A quadcopter lands on the tips of its arms. Each tip needs a soft foot that also keeps knocks off the motor. 2,400 a year; our printers can't run rubbery plastics.

Heights are from the arm's underside, lengths from the motor axis, in mm.
- The arm is 5 thick. Its neck is 13 wide up to 12 behind the axis. The tip then widens to 31 and ends 17 ahead.
- Four M3 x 10 screws come from below on a 16 circle, at 45 degrees to the arm. Their heads are 5.5 across and 3 high. They pass through the arm into the motor and need at least 3 of thread there.
- The motor's foot is 22 across and reaches height 9. A 29 mm rotor spins above height 11.5. Three wires leave along the arm.
- Other screw heads on the craft hang 4.15 below the arm, and a cable tie round an antenna under one arm hangs 4.5 below it.

A hard landing puts 20 N on each foot.

The foot must be soft and can't be printed, and 2,400 a year pays for a mould. I choose TPU.

The sole lies 5 mm below the arm, which keeps the craft's other screw heads 0.85 mm off the ground, and the antenna's tie 0.5 mm. The motor's screws hold the guard too. Their heads sink into 3.4 mm counterbores, so 1.6 mm of TPU is clamped and 3.4 mm of thread reaches the motor. TPU creeps under the heads and the clamp slackens with time, so the screws must have medium thread lock, or a motor can work loose in flight.

Inside, the sole is hollowed to a 1.8 mm floor, with a 9.5 mm boss round each screw. The four bosses give about 150 mm², so 20 N is a mere 0.13 MPa. The pocket has 0.25 mm of play at its floor, which the draft opens to 0.3 mm at the arm's underside and 0.4 mm at its top.

Two round horns rise ahead of the motor and overlap the rotor by 1.5 mm in height, with 1 mm of gap. Behind, the walls drop to leave the wires free.

The mould parts at the widest line, 3.4 mm above the sole. The walls, pocket and counterbores have 1 degree of draft.

The model, in FreeCAD:

```python
"""Motor guard. A soft shoe round the arm's tip, with two round horns that shield the bell and a wide hollow between them.
The origin is on the motor's axis at the underside of the sole, 5 below the arm's underside; x points outward along the arm, z up."""

import math
import FreeCAD as App
import Part
from FreeCAD import Vector

SOLE = 5
ARM_T = 5
Z_ARM_TOP = SOLE + ARM_T
ARM_NECK_W = 13
ARM_PAD = [(-12, ARM_NECK_W / 2, 1.8), (-11.5, 12, 2.5), (0, 13.8, 20), (13.5, 16.5, 5), (17.2, 0, 12)]  # about the motor's axis
MOTOR_PCD = 16
GUARD_HEEL, GUARD_WAIST = (-15, 15, 6), (0, 17.3, 30)  # corners (x, y, radius)
HORN_AT, HORN_R, FLANK_ANGLE = (11, 12.5), 7, 12
GUARD_DRAFT = 1  # for the mould
HEAD_BORE_D, HEAD_BORE_H, GUARD_HOLE = 6.5, 3.4, 3.4  # DIN 974 for M3
SOLE_EDGE = [(0, 2.5), (1.7, 0.8), (HEAD_BORE_H, 0)]  # (z, inset) up to the widest line, where the mould parts
TOE_H, TOE = 5.2, (28, 7)  # the angle of its two faces from square across the arm, and its radius
HOLLOW = [(TOE_H, TOE), (8.5, (17, 12)), (13, (8, 25)), (19, (3, 60))]  # above the toe the faces fall back between the horns
GUARD_FRONT = [(24, -1, 0), (24, 18, 0), (12, 18, 7), (4.5, 14, 12)]  # (y, z, radius): a horn and the saddle
GUARD_STEP = [(-20, 8.5, 0), (-2.5, 11, 3.5), (-0.5, 22, 0), (-20, 22, 0)]  # (x, z, radius): cut away behind the horns
GUARD_EDGE, GUARD_PLAY, GUARD_BORE, ARM_GATE_W = 0.8, 0.25, 31, 15.6
GUARD_FLOOR, GUARD_BOSS_D = 1.8, 9.5  # the sole is hollow round four bosses
BASE_T = 4


def outline(corners, z, play=0):
    """The wire through corners (x, y, radius) at height z. Clockwise corners can be set outward by play."""
    arcs = []
    for i, (x, y, r) in enumerate(corners):
        corner = Vector(x, y, z)
        before = (corner - Vector(*corners[i - 1][:2], z)).normalize()
        after = (Vector(*corners[(i + 1) % len(corners)][:2], z) - corner).normalize()
        bend = -r if before.cross(after).z > 0 else r
        first, last = Vector(-before.y, before.x, 0), Vector(-after.y, after.x, 0)
        middle = (first + last).normalize()
        centre = corner - middle * (bend / middle.dot(first))
        arcs.append([centre + normal * (bend + play) for normal in (first, middle, last)])
    edges = []
    for i, arc in enumerate(arcs):
        edges.append(Part.LineSegment(arcs[i - 1][2], arc[0]).toShape())
        if (arc[2] - arc[0]).Length > 1e-6:  # a sharp corner has no arc
            edges.append(Part.Arc(*arc).toShape())
    return Part.Wire(edges)


def left_and_right(half):
    return half + [(-x, y, r) for x, y, r in half[::-1]]


def both_flanks(half):
    return half + [(x, -y, r) for x, y, r in half[::-1] if y]


def guard_section(z, inset, toe_angle, toe_r):
    """Heel, waist, horn and toe at one height."""
    flank, toe = math.radians(90 + FLANK_ANGLE), math.radians(toe_angle)
    reach = HORN_R / math.cos((flank - toe) / 2)
    horn = (HORN_AT[0] + reach * math.cos((flank + toe) / 2), HORN_AT[1] + reach * math.sin((flank + toe) / 2), HORN_R)
    return outline(both_flanks([GUARD_HEEL, GUARD_WAIST, horn, (horn[0] + horn[1] * math.tan(toe), 0, toe_r)]), z, -inset)


def loft(sections):
    return Part.makeLoft(sections, True, False, False, 8)


def through(corners):
    """A prism that reaches GUARD_BORE to each side of the XY plane."""
    return Part.Face(outline(corners, -GUARD_BORE)).extrude(Vector(0, 0, 2 * GUARD_BORE))


def drafted(bottom, top):
    """The solid between two parallel outlines, with flat and conical sides."""
    faces = [Part.Face(bottom), Part.Face(top)]
    for low, high in zip(bottom.Edges, top.Edges):
        a, b = low.valueAt(low.FirstParameter), low.valueAt(low.LastParameter)
        c, d = high.valueAt(high.LastParameter), high.valueAt(high.FirstParameter)
        if isinstance(low.Curve, Part.Circle):
            angle = math.degrees(low.LastParameter - low.FirstParameter)
            faces.append(Part.LineSegment(a, d).toShape().revolve(low.Curve.Center, low.Curve.Axis, angle))
        else:
            faces.append(Part.Face(Part.makePolygon([a, b, c, d, a])))
    return Part.makeSolid(Part.Shell(faces))


lean, height = math.tan(math.radians(GUARD_DRAFT)), HOLLOW[-1][0]
sole = [guard_section(z, inset, *TOE) for z, inset in SOLE_EDGE]
upper = [guard_section(z, (z - HEAD_BORE_H) * lean, *toe) for z, toe in HOLLOW]
guard = loft(sole).fuse(loft([sole[-1], upper[0]])).fuse(loft(upper))

# the horns and the saddle, drawn in YZ
guard = guard.common(through(left_and_right(GUARD_FRONT)).rotated(Vector(0, 0, 0), Vector(1, 1, 1), 120))
crown = [edge for face in guard.Faces
         if not isinstance(face.Surface, Part.BSplineSurface) and face.CenterOfMass.z > TOE_H
         for edge in face.Edges]
guard = guard.makeFillet(GUARD_EDGE, [edge for edge in crown if sum(edge.isSame(other) for other in crown) == 1])

# the step, drawn in XZ
guard = guard.cut(through(GUARD_STEP).rotated(Vector(0, 0, 0), Vector(1, 0, 0), 90))

# room for the arm's pad
pad = both_flanks([(*ARM_PAD[0][:2], 0), *ARM_PAD[1:]])
guard = guard.cut(drafted(outline(pad, GUARD_FLOOR, GUARD_PLAY),
                          outline(pad, GUARD_FLOOR + height, GUARD_PLAY + height * lean)))

# the gate for the arm, open at the heel
gate_length = 2 * (ARM_PAD[1][0] - GUARD_HEEL[0])
gate_x = GUARD_HEEL[0] - gate_length / 2
low, high = ARM_GATE_W / 2, ARM_GATE_W / 2 + height * lean
gate = Part.makePolygon([
    Vector(gate_x, -low, SOLE),
    Vector(gate_x, low, SOLE),
    Vector(gate_x, high, SOLE + height),
    Vector(gate_x, -high, SOLE + height),
    Vector(gate_x, -low, SOLE),
])
guard = guard.cut(Part.Face(gate).extrude(Vector(gate_length, 0, 0)))

guard = guard.cut(Part.makeCone(GUARD_BORE / 2, GUARD_BORE / 2 + height * lean, height, Vector(0, 0, Z_ARM_TOP + BASE_T)))

# bosses and screw holes
for angle in (45, 135, 225, 315):
    x = MOTOR_PCD / 2 * math.cos(math.radians(angle))
    y = MOTOR_PCD / 2 * math.sin(math.radians(angle))
    boss_h = SOLE - GUARD_FLOOR
    guard = guard.fuse(Part.makeCone(GUARD_BOSS_D / 2, GUARD_BOSS_D / 2 - boss_h * lean, boss_h, Vector(x, y, GUARD_FLOOR)))
    guard = guard.cut(Part.makeCone(HEAD_BORE_D / 2 + HEAD_BORE_H * lean, HEAD_BORE_D / 2, HEAD_BORE_H, Vector(x, y, 0)))
    guard = guard.cut(Part.makeCylinder(GUARD_HOLE / 2, height, Vector(x, y, 0)))

result = guard
Part.show(result)
```
